- Covers a drone's folding arm, carries its upper pivot, and takes the rotor's lift of up to 0.36 N.
- Datum: ground level on the fold axis; x toward the rotor, z up, in mm.
- Body socket: 7.7 bore from z 14.25 up. Motor wires leave along this axis; their plug is 4.25 × 3.2.
- Detent: a sprung nose 5.0 from the axis at z 13, facing the arm's back at mid-fold. It may give 0.85 and must press the arm on both stops, 100.5° or 114° apart.
- Lower half: meets at z 8.4; 10 wide at the root, 9.4 beyond, 12.0 at the rotor, end at x 52.5. A 3.1 screw spigot rises to z 9.8 at x 12.7; a 1.4 screw comes up at x 49.8 through a plate topped at z 7.2.
- Motor: 7.0 diameter, x 17.8 to 33.8, axis z 8.4, about 1.2 W of heat.
- Gears: a 9.3 crown gear turns with the rotor at x 43.2 and reaches up to z 11.2, its 3.1 hub to z 11.6. A 3.4 pinion on the motor's axis spans x 36.2 to 39.7.
- Upper bush: 2.6 diameter, x 43.2, flange seat at z 12.
- 200,000 yearly.

Wires that leave on the fold axis only twist, so I make the pivot a hollow trunnion, 7.5 mm outside. Its 5.6 mm bore passes the plug, whose diagonal is 5.3 mm. The piece is an ABS moulding, open at the seam.

Round the root runs a lobe of 5.9 mm radius that spans 44.4° to each side of the arm's back. Half of the shorter fold is 50.25°, so at either stop the lobe's corner has passed the nose's middle, and the nose's flank pushes the arm home.

Six cross slots of 1.1 × 7 mm over the motor, and six short ones round the tip, let its heat out. Two saddles hold the can down.

The bush presses up into a 2.56 mm bore, and its flange bears on the boss from below, so lift seats it. The root screw's boss fits over the lower half's spigot, and a spigot at the tip reaches down to the other screw.

The model, in FreeCAD:

```python
"""Arm top."""

import math
import FreeCAD as App
import Part
from FreeCAD import Vector

DRAFT = 1.0
RIB_DRAFT = 0.6
WALL = 1.0
INSIDE_R = 0.3
GAP = 0.1
ARM_LENGTH, TIP_X, ARM_WALL = 43.2, 52.5, 1.1
ARM_WIDTH, COLLAR_WIDTH, HOUSING_WIDTH, TIP_WIDTH, TIP_R = 9.4, 10.0, 12.3, 9.4, 4.3
COLLAR_X, FLARE_X = 15.9, 33.0
AXIS_Z = 8.4
ARM_TOP_Z = 13.6
COLLAR_TOP_Z = 14.0
ARM_EDGE_R = 0.7
VENT_X, VENT_PITCH, VENTS, VENT_WIDTH, VENT_LENGTH = 18.4, 2.44, 6, 1.1, 7.0
TIP_VENTS = [(-4.4, 2.9, 90), (-1.2, 3.2, 90), (2.3, 2.5, 47)]  # (x, y from the rotor, heading)
TIP_VENT_DEPTH = 2.0
ROOT_SCREW_X, ROOT_SCREW_Z = 12.7, 11.0
TIP_SCREW_X, TIP_SCREW_Z = 49.8, 6.0
SCREW_PLATE, SPIGOT_D, SPIGOT_DEPTH = 1.2, 3.1, 0.8
TRUNNION_D = 7.5
TRUNNION_BORE = 5.6
TRUNNION_TOP_Z = 17.0
LOBE_R, LOBE_TOP, LOBE_FOOT = 5.9, 44.4, 51.5
MOTOR_D = 7.0
MOTOR_X = 17.8
MOTOR_LENGTH = 16.0
SADDLES_X, SADDLE_PLAY, MOTOR_END_PLAY, MOTOR_END_WALL = (22.06, 32.4), 0.05, 0.15, 1.2
GEAR_ROOM_D = 10.0
BUSH_D = 2.6
UPPER_BUSH_Z = 12.0
SMALL_SCREW = (1.4, 5, 2.7, 1.16)
PILOT = 0.78


def tan(degrees):
    return math.tan(math.radians(degrees))


def polar(r, degrees):
    return r * math.cos(math.radians(degrees)), r * math.sin(math.radians(degrees))


def flat(points, z, inset=0.0):
    """A wire at z through the counter-clockwise corners (x, y) or (x, y, radius), moved inward by the inset."""
    corners = [Vector(p[0], p[1], z) for p in points]
    ends, arcs = [], []
    for i, p in enumerate(points):
        u = (corners[i] - corners[i - 1]).normalize()
        v = (corners[(i + 1) % len(corners)] - corners[i]).normalize()
        half_bend = u.getAngle(v) / 2
        turn = 1 if u.cross(v).z > 0 else -1
        inner = (v - u).normalize()
        corner = corners[i] + inner * (turn * inset / math.cos(half_bend))
        if len(p) > 2:
            r = p[2] - turn * inset
            t = r * math.tan(half_bend)
            start, end = corner - u * t, corner + v * t
            middle = corner + inner * (r / math.cos(half_bend) - r)
            arcs.append(Part.Arc(start, middle, end).toShape())
            ends.append((start, end))
        else:
            arcs.append(None)
            ends.append((corner, corner))
    edges = []
    for i, arc in enumerate(arcs):
        if arc:
            edges.append(arc)
        edges.append(Part.LineSegment(ends[i][1], ends[(i + 1) % len(ends)][0]).toShape())
    return Part.Wire(edges)


def oblong(x0, x1, y0, y1):
    return [(x0, y0), (x1, y0), (x1, y1), (x0, y1)]


def prism(points, z0, z1, draft=0.0):
    """An outline drawn from z0 to z1, narrowing by the draft."""
    return Part.makeLoft([flat(points, z0), flat(points, z1, abs(z1 - z0) * tan(draft))], True, True)


def peg(x, y, d, z0, z1, draft=0.0):
    """A round of diameter d at z0, narrowing toward z1 by the draft."""
    base, height = Vector(x, y, z0), z1 - z0
    if draft:
        return Part.makeCone(d / 2, d / 2 - height * tan(draft), height, base)
    return Part.makeCylinder(d / 2, height, base)


def lead_in(x, y, d, z, size=0.3):
    """The chamfer at the mouth of a bore of diameter d, which runs up from z."""
    return peg(x, y, d + 2 * size, z, z + size + GAP, 45)


def top_edges(solid, z):
    return [e for e in solid.Edges if e.CenterOfMass.z > z - 0.01]


def arm_plan():
    """The arm's outline from inside the collar to its tip, at the seam."""
    half = [(COLLAR_X - 2, ARM_WIDTH / 2), (FLARE_X, ARM_WIDTH / 2, 20), (ARM_LENGTH, HOUSING_WIDTH / 2, 12), (TIP_X, TIP_WIDTH / 2, TIP_R)]
    return [(p[0], -p[1], *p[2:]) for p in half] + half[::-1]


def collar_plan(z, r, to):
    return Part.Wire([
        Part.Arc(Vector(0, r, z), Vector(-r, 0, z), Vector(0, -r, z)).toShape(),
        Part.LineSegment(Vector(0, -r, z), Vector(to, -r, z)).toShape(),
        Part.LineSegment(Vector(to, -r, z), Vector(to, r, z)).toShape(),
        Part.LineSegment(Vector(to, r, z), Vector(0, r, z)).toShape(),
    ])


def collar_prism(r, to, z):
    """The round-ended collar shape from the seam to z, narrowing by the draft."""
    inset = (z - AXIS_Z) * tan(DRAFT)
    return Part.makeLoft([collar_plan(AXIS_Z, r, to), collar_plan(z, r - inset, to - inset)], True, True)


def arm_half(z, collar_z):
    """The solid outside of an arm, from the seam to z."""
    solids = []
    for solid, to in ((prism(arm_plan(), AXIS_Z, z, DRAFT), z), (collar_prism(COLLAR_WIDTH / 2, COLLAR_X, collar_z), collar_z)):
        # the rim, without the straight edge across the arm where arm and collar meet
        rim = [e for e in top_edges(solid, to)
               if e.Length < 8 or abs(e.CenterOfMass.y) > 1 or not COLLAR_X - 3 < e.CenterOfMass.x < COLLAR_X + 1]
        solids.append(solid.makeFillet(ARM_EDGE_R, rim))
    return solids[0].fuse(solids[1]).removeSplitter()


def arm_room(z):
    """The hollow from the seam to z: wire way, motor bed and gear room."""
    r = ARM_WIDTH / 2 - ARM_WALL
    way, gears = [hollow.makeFillet(INSIDE_R, top_edges(hollow, z))
                  for hollow in (collar_prism(r, ARM_LENGTH, z), peg(ARM_LENGTH, 0, GEAR_ROOM_D, AXIS_Z, z, DRAFT))]
    return way.fuse(gears).removeSplitter()


def motor_bed(z):
    """Two saddles round the can, and a cross wall at each of its ends, standing on the floor at z."""
    half, front = ARM_WIDTH / 2 - WALL / 2, MOTOR_X + MOTOR_LENGTH
    can = Part.makeCylinder((MOTOR_D + SADDLE_PLAY) / 2, MOTOR_LENGTH, Vector(MOTOR_X, 0, AXIS_Z), Vector(1, 0, 0))
    bed = [prism(oblong(x - 0.55, x + 0.55, -half, half), z + GAP, AXIS_Z, RIB_DRAFT).cut(can) for x in SADDLES_X]
    foot = AXIS_Z + 1.8
    for x0 in (MOTOR_X - MOTOR_END_PLAY - MOTOR_END_WALL, front + MOTOR_END_PLAY):
        bed.append(Part.makeBox(MOTOR_END_WALL, 2 * half, z + GAP - foot, Vector(x0, -half, foot)))
    return bed


def arm_vents(z):
    """The slots in the face at z: three on each edge of the gear housing, and six over the motor."""
    slots = []
    for x, y, heading in TIP_VENTS:
        for side in (1, -1):
            slot = Part.makeBox(5, VENT_WIDTH, TIP_VENT_DEPTH + 1, Vector(0, -VENT_WIDTH / 2, 0))
            slot.Placement = App.Placement(Vector(ARM_LENGTH + x, side * y, z - TIP_VENT_DEPTH),
                                           App.Rotation(Vector(0, 0, 1), side * heading)) * slot.Placement
            slots.append(slot)
    for k in range(VENTS):
        slots.append(Part.makeBox(VENT_WIDTH, VENT_LENGTH, WALL + 1,
                                  Vector(VENT_X + k * VENT_PITCH - VENT_WIDTH / 2, -VENT_LENGTH / 2, z - WALL)))
    return slots


def screw_well(x, y, screw, z, face_z):
    """The counterbore that lets a screw's head in from face_z to its seat at z."""
    return peg(x, y, screw[2] + 0.3, z, face_z, -RIB_DRAFT)


def make_arm_top():
    roof = ARM_TOP_Z - WALL
    top = arm_half(ARM_TOP_Z, COLLAR_TOP_Z)
    # detent lobe and hollow trunnion
    foot = COLLAR_WIDTH / 2 - 0.15
    (x0, y0), (x1, y1) = polar(foot, 179 - LOBE_FOOT), polar(LOBE_R, 180 - LOBE_TOP)
    x2, y2 = x0 + 3 * (x1 - x0), y0 + 3 * (y1 - y0)  # the flanks run on past the round
    flanks = prism([(x2, -y2), (x0, -y0), (x0, y0), (x2, y2)], AXIS_Z, COLLAR_TOP_Z, RIB_DRAFT)
    lobe = peg(0, 0, 2 * LOBE_R, AXIS_Z, COLLAR_TOP_Z, RIB_DRAFT).common(flanks)
    top = top.fuse(lobe).removeSplitter()
    trunnion = peg(0, 0, TRUNNION_D, COLLAR_TOP_Z, TRUNNION_TOP_Z)
    trunnion = trunnion.makeChamfer(0.3, top_edges(trunnion, TRUNNION_TOP_Z))
    top = top.fuse(trunnion).removeSplitter()
    top = top.cut(arm_room(roof))
    top = top.cut(peg(0, 0, TRUNNION_BORE, roof, TRUNNION_TOP_Z, RIB_DRAFT))
    for part in motor_bed(roof):
        top = top.fuse(part)
    top = top.removeSplitter()
    # root screw: its boss takes the spigot of the arm bottom
    seat = ROOT_SCREW_Z - SCREW_PLATE
    top = top.fuse(peg(ROOT_SCREW_X, 0, SPIGOT_D + 2 * WALL, seat - SPIGOT_DEPTH, roof + GAP, -RIB_DRAFT)).removeSplitter()
    for hole in (screw_well(ROOT_SCREW_X, 0, SMALL_SCREW, ROOT_SCREW_Z, COLLAR_TOP_Z),
                 peg(ROOT_SCREW_X, 0, SMALL_SCREW[0] + 0.2, seat, ROOT_SCREW_Z),
                 peg(ROOT_SCREW_X, 0, SPIGOT_D + GAP, AXIS_Z, seat)):
        top = top.cut(hole)
    # tip screw's spigot and pilot, upper bush's seat
    top = top.fuse(peg(TIP_SCREW_X, 0, SPIGOT_D, TIP_SCREW_Z + SCREW_PLATE, AXIS_Z)).removeSplitter()
    top = top.cut(peg(TIP_SCREW_X, 0, round(PILOT * SMALL_SCREW[0], 1), TIP_SCREW_Z, TIP_SCREW_Z + SMALL_SCREW[1] + 0.7))
    for side in (1, -1):
        top = top.cut(peg(TIP_SCREW_X - 0.1, side * 2.5, 1.4, AXIS_Z, roof - 1, DRAFT))
    top = top.fuse(peg(ARM_LENGTH, 0, BUSH_D + 2 * WALL, UPPER_BUSH_Z, roof + GAP)).removeSplitter()
    top = top.cut(peg(ARM_LENGTH, 0, BUSH_D - 0.04, UPPER_BUSH_Z, ARM_TOP_Z))
    top = top.cut(lead_in(ARM_LENGTH, 0, BUSH_D - 0.04, UPPER_BUSH_Z, 0.15))
    for slot in arm_vents(ARM_TOP_Z):
        top = top.cut(slot)
    return top.removeSplitter()


result = make_arm_top()
Part.show(result)
```
